A sheet-steel wall carrying one 80 mm fan is fixed to a server's floor but free at the top, and it needs steadying against the server's side wall. The fan wall stands square to the side wall, and its near edge is 4.3 mm from it. The fan's air opening begins 18.3 mm from the side wall and must stay clear. Behind the fan wall there are 15 mm before the next piece of sheet metal. Up to 600 Pa acts on the fan wall, which is 104 mm wide and 84 mm high, and the fan adds 190 g. The stay belongs between 40 and 75 mm above the server's underside, where the fan's screws are out of the way. In that stretch the side wall has two places for M4 screws, both centred 1.1 mm behind the fan wall, which must stay clear: a tapped collar 43 mm above the underside, 5.2 mm across and 1.3 mm proud of the wall's inside, and a plain 4.5 mm hole at 69 mm. Quantity: 3,000 a year.

The pressure gives 600 Pa x 0.104 m x 0.084 m = 5.2 N at mid-height. Held at 58 mm, the stay takes less than that, so a small angle of 0.91 mm galvanised steel is enough.

One leg is 16 mm long and lies on the back of the fan wall. It overlaps the wall by 11.7 mm, room for a spot weld, and stops 2.3 mm short of the air opening. The other leg runs 14 mm back along the side wall, which leaves 1 mm to the next piece, and takes one rivet. The angle is 16 mm high. It stands from 48 to 64 mm above the underside, which clears the tapped collar by 2.4 mm and an 8 mm screw head at the 4.5 mm hole by 1 mm. With its top edge at 68 mm, level about the rivet, it would cover the lowest 1.3 mm of that hole, and an M4 screw would not pass. The rivet therefore sits 2 mm above the middle of the leg.

The weld is made before the fan wall goes in, so only the rivet is left to set in the server. The blank is a plain rectangle with one hole, cut by laser and bent once.

CAD program (FreeCAD, mm):

```python
"""Fan stay."""

import FreeCAD as App
import Part
from FreeCAD import Vector

T = 0.91
T_TUB = 1.21
CLEAR = 3.4
HALF = 218.5
INNER = HALF - T_TUB
FAN_WALLS = [(-157, 67), (157, 67), (-161, 462)]
TAB_L = 14
STAY_Y = FAN_WALLS[2][1] + T
STAY_Z = 58

STAY_RIVET = Vector(-HALF, STAY_Y + 8.5, STAY_Z)


def upright_edges(shape, x, y):
    """Edges along Z that stand at x, y."""
    return [
        e for e in shape.Edges
        if all(abs(v.X - x) < 1e-4 and abs(v.Y - y) < 1e-4 for v in e.Vertexes)
    ]


points = [(0, TAB_L), (0, 0), (16, 0), (16, T), (T, T), (T, TAB_L), (0, TAB_L)]
profile = Part.makePolygon([Vector(x - INNER, y + STAY_Y, STAY_Z - 10) for x, y in points])
stay = Part.Face(profile).extrude(Vector(0, 0, 16))  # up to 64 mm, clear of the M4 screw at 69 mm
stay = stay.makeFillet(T, upright_edges(stay, T - INNER, STAY_Y + T))
stay = stay.makeFillet(2 * T, upright_edges(stay, -INNER, STAY_Y))

rivet_hole = Part.makeCylinder(CLEAR / 2, 5, STAY_RIVET, Vector(1, 0, 0))

result = stay.cut(rivet_hole)
Part.show(result)
```
